The lower housing of a small valve drive holds its gears and keeps splashes and jets out (IP56). It hangs from a bracket good for 0.9 kg, valve included. Positions in mm from the output axis and the underside:

- Lid: joint at z 18.7, 100.35 × 70.65, centred on x 23.
- Lid screws from above, bracket screws from below: M4, x −22 and 68, y ±30.15.
- Output: 32 journal, 32 × 1.8 O-ring, 35.2 bush from z 3.7, its flange seated at 8.
- Gear pins, 3 × 18, from z 3.5: (24.47, −11.41), (44.16, −13.48), (56.21, −0.10).
- Gear plate at z 18.7, M3: (−10, ±27.5), (12, ±27.5), (33, 27.5), (57, −27.5).
- Standoffs, M4, from below: (−23, ±23), (23, 23).
- Spare holes, M4, 5 deep, from below: (±14.85, ±14.85).
- M12 × 1 receptacle at (75, −19, 9.3), its leads rising beside the gears.

Teeth push with 107 N at most. Acid splashes, 0 to 70 °C. 3,000 a year.

With 0.9 kg for the whole unit, weight picks the metal: zinc would be about 2.5 times as heavy as aluminium. So many bosses at 3,000 a year suit die casting, in A380, coated against the splashes.

The walls are 3.2 mm at the rim and the floor is 3. The outside has 1° of draft and the core 2°. Rim, bosses, output bore and receptacle pad are cast with about 0.5 mm of stock and then machined, since the pins' places set the gear centres.

Holes for pins and standoffs are blind, with 3.0 and 3.5 mm of metal left, so no splash gets through them. The corner holes go right through and serve lid and bracket alike.

One 35.15 mm bore takes both O-ring and bush, over a ledge at 1.2 mm that holds the ring.

The end wall leans with its draft, so the receptacle seals on a pad milled square. A cast wall, 1.6 mm thick at its top, keeps its leads off the gears.

The part in build123d (millimetres):

```python
"""Base."""

from math import cos, radians, sin, tan
from build123d import *

HANDLE_TURN = -42
ROD_AT = 23
ROD_HOLES = [(-ROD_AT, -ROD_AT), (-ROD_AT, ROD_AT), (ROD_AT, ROD_AT), (ROD_AT, -ROD_AT)]
RODS = ROD_HOLES[:3]
CASE_L = 101
CASE_W = 71.3
CASE_R = 4
CASE_X = 23
RIM = 18.7
DRAFT = 1
CORE_DRAFT = 2
WALL = 3.2
FLOOR = 3
ROOM_R = 1.2
STOCK = 0.5
SCREW_IN = 5.5
CORNER_BOSS = 4.7
SEAM_IN = RIM * tan(radians(DRAFT))
END_X = CASE_X + CASE_L / 2
CORNERS = [(CASE_X + i * (CASE_L / 2 - SCREW_IN), j * (CASE_W / 2 - SCREW_IN)) for i, j in ((-1, -1), (1, -1), (1, 1), (-1, 1))]
SPARE_PCD, SPARE_TAP, ROD_TAP, BOSS_D, ROD_BOSS_H = 42, 5, 8, 8, 11.5
PAD_W, PAD_T, PLUG_Y, PLUG_Z = 16.5, 1.5, -19, 9.3
FENCE, FENCE_T = [(57.5, -27.5), (60.2, -15), (71, -9)], 1.6  # a wall between the receptacle's wires and the gears
MODULE = 0.6
PINION_Z, FIRST_Z, SECOND_Z, THIRD_Z, OUTPUT_Z = 15, 39, 45, 51, 75
GEAR_Z = 9.5
THRUST_H = 0.5
CLUSTER_Z = GEAR_Z - THRUST_H
PIN_Z = 3.5
BUSH_D = 35.15
BUSH_FLANGE = 39
BUSH_T = 1.5
SEAL_Z = 1.2
LIP_BORE = 32.4
RING_D = 42
PIN_SEAT = 2.98
TRAIN_ANGLES = [-25, -6, 48, 115]  # from the output to each cluster and on to the motor
TRAIN_TEETH = [OUTPUT_Z, THIRD_Z, SECOND_Z, FIRST_Z]
POST_D = 7
POST_Y = 27.5
POST_TAP = 7
BOARD_POSTS = [(x, y) for x in (-10, 12) for y in (-POST_Y, POST_Y)]
DECK_POSTS = [(33, POST_Y), (57, -POST_Y)]
PLUG_D = 12
PLUG_TAIL = 5.5
UP = (Align.CENTER, Align.CENTER, Align.MIN)
DOWN = (Align.CENTER, Align.CENTER, Align.MAX)


def polar(r, angle, about=(0, 0)):
    return about[0] + r * cos(radians(angle)), about[1] + r * sin(radians(angle))


def widened(d, length, angle):
    """The diameter of a cone of that half angle, length further on."""
    return d + 2 * length * tan(radians(angle))


AXES, PHASES = [(0, 0)], [HANDLE_TURN]  # of the output, the three clusters and the motor
for way, teeth in zip(TRAIN_ANGLES, TRAIN_TEETH):
    AXES.append(polar(MODULE * (teeth + PINION_Z) / 2, way, AXES[-1]))
    PHASES.append(way + 180 + (180 - (PHASES[-1] - way) * teeth) / PINION_Z)
PINS = AXES[1:4]
SPARES = [polar(SPARE_PCD / 2, 45 + 90 * k) for k in range(4)]


def revolved(*outline):
    """A round body from its outline of (diameter, z)."""
    with BuildPart() as body:
        with BuildSketch(Plane.XZ):
            Polygon(*[(d / 2, z) for d, z in outline], align=None)
        revolve(axis=Axis.Z)
    return body.part


def outside(inset):
    with BuildSketch() as sketch:
        with Locations((CASE_X, 0)):
            RectangleRounded(CASE_L - 2 * inset, CASE_W - 2 * inset, CASE_R - inset)
    return sketch.sketch


def inside(posts=()):
    """The room at the seam, between the walls, the corner bosses and any posts."""
    with BuildSketch() as sketch:
        with Locations((CASE_X, 0)):
            Rectangle(CASE_L - 2 * (SEAM_IN + WALL), CASE_W - 2 * (SEAM_IN + WALL))
            with GridLocations(CASE_L, CASE_W, 2, 2):
                RectangleRounded(2 * (SCREW_IN + CORNER_BOSS), 2 * (SCREW_IN + CORNER_BOSS), CORNER_BOSS, mode=Mode.SUBTRACT)
        for x, y in posts:
            with Locations((x, y * CASE_W / 2 / POST_Y)):
                SlotCenterToCenter(CASE_W - 2 * POST_Y, POST_D, rotation=90, mode=Mode.SUBTRACT)
        fillet([v for v in sketch.vertices() if abs(v.X - CASE_X) > CASE_L / 2 - SEAM_IN - WALL - 0.01 or abs(v.Y) > CASE_W / 2 - SEAM_IN - WALL - 0.01], ROOM_R)
    return sketch.sketch


def cored_lead():
    return revolved((0, 0), (3.1, 0), (2.5, ROD_TAP), (0, ROD_TAP))


def base_casting():
    """As cast, with stock on the rim, the bosses, the output bore and the pad."""
    with BuildPart() as base:
        extrude(outside(0), amount=RIM + STOCK, taper=DRAFT)
        with BuildSketch(Plane.YZ.offset(END_X - 1)):
            with Locations((PLUG_Y, PLUG_Z)):
                Circle(PAD_W / 2)
            with Locations((PLUG_Y, 0)):
                Trapezoid(PAD_W + 0.6, PLUG_Z, 88, align=(Align.CENTER, Align.MIN))
        extrude(amount=1 + PAD_T + STOCK + 0.1)
        split(bisect_by=Plane.YZ.offset(END_X + PAD_T + STOCK).rotated((0, -DRAFT, 0)), keep=Keep.BOTTOM)
        with BuildSketch(Plane.XY.offset(RIM + STOCK)):
            add(inside(BOARD_POSTS + DECK_POSTS))
        extrude(amount=FLOOR - RIM - STOCK, taper=CORE_DRAFT, mode=Mode.SUBTRACT)
        with BuildSketch(Plane.XY.offset(RIM + STOCK)):
            with BuildLine():
                FilletPolyline(*FENCE, radius=3)
                offset(amount=FENCE_T / 2)
            make_face()
        extrude(amount=FLOOR - RIM - STOCK, dir=(0, 0, 1), taper=-CORE_DRAFT)
        ring_h = GEAR_Z - BUSH_T + STOCK
        for places, d, high in (([(0, 0)], RING_D, ring_h), (SPARES, BOSS_D, ring_h), (PINS, BOSS_D - 1, CLUSTER_Z + STOCK), (RODS, BOSS_D - 0.5, ROD_BOSS_H)):
            with Locations(*[(x, y, FLOOR) for x, y in places]):
                Cone(widened(d, high - FLOOR, 3) / 2, d / 2, high - FLOOR, align=UP)
        fillet([e for e in base.edges() if abs(e.bounding_box().max.Z - FLOOR) < 0.01 and e.bounding_box().size.Z < 0.01], 0.6)
        add(revolved((0, 0), (LIP_BORE - 1, 0), (LIP_BORE - 0.8, SEAL_Z + STOCK), (BUSH_D - 1.4, SEAL_Z + STOCK), (BUSH_D - 0.7, ring_h), (0, ring_h)), mode=Mode.SUBTRACT)
        with Locations(*CORNERS, *RODS):  # cored leads for the tap drill
            add(cored_lead(), mode=Mode.SUBTRACT)
        with Locations(*[Location((x, y, RIM + STOCK), (180, 0, 0)) for x, y in CORNERS]):
            add(cored_lead(), mode=Mode.SUBTRACT)
    return base.part


with BuildPart() as base:
    add(base_casting())
    split(bisect_by=Plane.XY.offset(RIM), keep=Keep.BOTTOM)
    split(bisect_by=Plane.YZ.offset(END_X + PAD_T), keep=Keep.BOTTOM)
    with Locations(*[(x, y, CLUSTER_Z) for x, y in PINS]):
        Cylinder(BOSS_D / 2, 1, align=UP, mode=Mode.SUBTRACT)
        Cylinder(PIN_SEAT / 2, CLUSTER_Z - PIN_Z + 0.5, align=DOWN, mode=Mode.SUBTRACT)
    seat = GEAR_Z - BUSH_T
    add(revolved((0, 0), (LIP_BORE, 0), (LIP_BORE, SEAL_Z), (BUSH_D, SEAL_Z), (BUSH_D, seat), (BUSH_FLANGE + 1, seat), (BUSH_FLANGE + 1, seat + 1), (0, seat + 1)), mode=Mode.SUBTRACT)
    for places, depth in ((CORNERS, RIM), (RODS, ROD_TAP), (SPARES, SPARE_TAP)):  # M4
        with Locations(*places):
            Cylinder(2, depth, align=UP, mode=Mode.SUBTRACT)
    with Locations(*[(x, y, RIM) for x, y in BOARD_POSTS + DECK_POSTS]):  # M3
        Cylinder(1.5, POST_TAP, align=DOWN, mode=Mode.SUBTRACT)
    with Locations(Location((END_X + PAD_T, PLUG_Y, PLUG_Z), (0, 90, 0))):  # M12 x 1
        Cylinder(PLUG_D / 2, PLUG_TAIL, align=DOWN, mode=Mode.SUBTRACT)

result = base.part
```
